The motor of each leg sits in an aluminium can, and its plugs are reached through a window in the can's side. Design the cover for that window; it also carries the leg's two cable sockets.

Datum is the window's centre, x along the leg. The window is 114 × 44 mm with 9 mm corners. It lies in a flat that is 144 mm long and 54.2 mm wide, with M4 threads at x ±64, y ±20. The sockets sit at x ±35. Each has a 19.8 mm body that goes 9 mm through, a 28 mm square flange, and four 3.2 mm holes on a 32 mm circle at 45°.

The power socket's shell earths the can through this cover, so it must conduct to both. People pull on the cables. Dry hall, some dust. 120 covers a year.

A flat sheet does everything here, so it is laser-cut from 3 mm S235 with no bends. Steel lets me tap the sockets' M3 screws straight into the sheet: 3 mm gives six turns of thread, and no loose nuts have to be held behind the window.

At 142 × 54 mm with 4 mm corners it fits inside the can's flat. It overlaps the window by 14 mm at the ends and 5 mm along the sides, which keeps most dust out.

Four 4.5 mm holes match the can's threads. The sockets pass through 20 mm holes, which leaves 0.1 mm round their bodies.

The cover is painted black, but its seats against sockets and can stay bare so that the earth path is metal to metal.

The part in build123d (millimetres):

```python
"""Socket cover. It carries both sockets and shuts the can's window; x runs along the leg."""

from build123d import *

CLEAR = {3: 3.2, 4: 4.5, 6: 6.6, 8: 9, 10: 11, 16: 18}
COVER_L = 142
COVER_W = 54
COVER_T = 3
COVER_R = 4
COVER_SCREWS = [(x, y) for x in (-64, 64) for y in (-20, 20)]
SOCKET_X = (35, -35)
SOCKET_HOLE = 20
SOCKET_PCD = 32

with BuildPart() as cover:
    with BuildSketch():
        RectangleRounded(COVER_L, COVER_W, COVER_R)
        with Locations(*COVER_SCREWS):
            Circle(CLEAR[4] / 2, mode=Mode.SUBTRACT)
        with Locations(*[(x, 0) for x in SOCKET_X]):
            Circle(SOCKET_HOLE / 2, mode=Mode.SUBTRACT)
            with PolarLocations(SOCKET_PCD / 2, 4, 45):
                Circle(3 / 2, mode=Mode.SUBTRACT)
    extrude(amount=COVER_T)

result = cover.part
```
